When the nut of our stirrer's toggle switch is tightened, it must not rub on the plated steel plate beneath it. Design the washer that goes between them and stays still while the nut turns.

The switch's bush is 12 mm, threaded M12 x 1, with a keyway 1.9 mm wide whose floor lies 5.1 mm from the axis. It stands 6.5 mm out of the box wall. The plate takes up the first 0.8 mm and is 26.5 mm across; stay inside its rim. The nut is 14 mm across flats, 16.2 mm across corners and 2.5 mm thick.

The washer is on the outside of the box and gets wiped with 70% ethanol. One goes into each of 3,000 stirrers a year, and a press tool would have to earn its place.

The keyway is what can hold the washer still, so its 12.2 mm hole has a tongue. This is 1.6 mm wide and ends 5.3 mm from the axis, which leaves 0.15 mm a side and 0.2 mm at the keyway's floor.

The round middle is 16.6 mm across. That is just more than the nut's 16.2 mm corners, so the nut turns on the washer only. Two wings, 8 mm wide and in line with the tongue, bring it to 24.5 mm overall, 1 mm inside the plate's rim at each end.

It is flat, so laser cutting from 0.5 mm DC01 finishes the shape with no die to pay for. With the plate and the nut it stacks to 0.8 + 0.5 + 2.5 = 3.8 mm, and the nut has its full thread on the 6.5 mm bush. Zinc plating is chosen for the wiping.

CAD program (OpenSCAD, mm):

```openscad
// Key washer.

$fn = 96;

PLATE_D = 26.5;
KEY_WASHER_T = 0.5;
BUSH_D = 12;

// Takes the switch's bush, with a tongue in its keyway.
module keyed_hole() {
    difference() {
        circle(BUSH_D / 2 + 0.1);
        translate([BUSH_D / 2, 0])
            square([1.4, 1.6], center = true);
    }
}

module washer() {
    linear_extrude(KEY_WASHER_T)
        difference() {
            union() {
                intersection() {
                    square([PLATE_D, 8], center = true);
                    circle(PLATE_D / 2 - 1);
                }
                circle(8.3);
            }
            keyed_hole();
        }
}

washer();
```
